- Holds a keyed toothed-belt pulley on a motor shaft, and keeps the belt from running off the open end.
- Datum: the pulley's end face, on the shaft's axis.
- Pulley: Ø30.7 over its teeth, bore 14 mm, keyway out to 9.3 mm from the axis. Its other end has a flange, Ø36.
- Belt: 9 mm wide; its back runs at 17.1 mm radius, its near edge 1 mm from the end face.
- The shaft ends 1 mm below the face, with an M5 thread; screw head Ø8.5.
- Speed up to 5,000 rpm, both directions; dry, enclosed.
- 400 a year are needed.

One disc can do both jobs: it clamps the pulley and serves as its second flange. To guide the belt it must stand higher than the belt's back, at 17.1 mm radius. A diameter of 36 mm stands 0.9 mm above it and matches the flange at the other end. It also reaches far past the keyway, so it bears on the pulley all round.

Because the pulley then has only one flange of its own, the teeth can be cut from the open end.

The belt's edge only brushes it; the screw loads it far more. The head, Ø8.5, stands over the 14 mm bore, so its pull bends the disc over a lever of 2.75 mm. In 2 mm of DC01 sheet, with a yield point of 140 MPa, the disc dishes at about 2π × 140 N × 11.25 mm / 2.75 mm = 3.6 kN, and a fully tightened M5 pulls 6 kN or more. The key carries the torque, so the screw need only keep the pulley in place: it is tightened to 2 N m, which gives about 2 kN, and secured with medium threadlocker. For that, 2 mm is enough. The hole is 5.5 mm for the M5 screw. It is laser-cut, then tumbled, since a burr would cut the belt's edge, and zinc-plated.

The part in build123d (millimetres):

```python
"""Belt washer 4."""

from typing import NamedTuple
from build123d import *

CLEARANCE = {3: 3.4, 4: 4.5, 5: 5.5, 6: 6.6, 8: 9, 10: 11, 16: 18}


def outline(points, radius, z=0):
    """An anticlockwise outline with rounded corners (one radius, or one for each), as a face at height z."""
    face = Face(Wire.make_polygon([(x, y, z) for x, y in points]))
    if isinstance(radius, tuple):
        for point, r in zip(points, radius):
            face = face.fillet_2d(r, [face.vertices().sort_by_distance((*point, z))[0]]) if r else face
        return face
    return face.fillet_2d(radius, face.vertices()) if radius else face


def machine(features):
    """Cuts each named feature out of the part that is being built."""
    for feature in features.values():
        add(feature.solids(), mode=Mode.SUBTRACT)


class Sheet(NamedTuple):
    """A piece cut from sheet: a rounded outline or a diameter, what is cut out of it, and the holes that are drilled afterwards."""
    shape: list | float
    radius: float
    thickness: float
    holes: tuple = ()  # (points, diameter)
    slots: tuple = ()  # (points, length along x, width, corner radius)
    drilled: dict = {}
    window: tuple = ()  # outline, radius


PINION_WASHER, BELT_WASHER_4, BELT_WASHER_5 = (Sheet(d, 0, t, (([(0, 0)], CLEARANCE[m]),)) for d, t, m in ((26, 2, 6), (36, 2, 5), (38, 2, 3)))
sheet = BELT_WASHER_4

with BuildPart() as piece:
    with BuildSketch():
        if isinstance(sheet.shape, list):
            add(outline(sheet.shape, sheet.radius))
        else:
            Circle(sheet.shape / 2)
        for points, d in sheet.holes:
            with Locations(points):
                Circle(d / 2, mode=Mode.SUBTRACT)
        for points, length, width, radius in sheet.slots:
            with Locations(points):
                if radius < width / 2:
                    RectangleRounded(length, width, radius, mode=Mode.SUBTRACT)
                else:
                    SlotOverall(length, width, mode=Mode.SUBTRACT)
        if sheet.window:
            add(outline(*sheet.window), mode=Mode.SUBTRACT)
    extrude(amount=sheet.thickness)
    machine(sheet.drilled)

result = piece.part
```
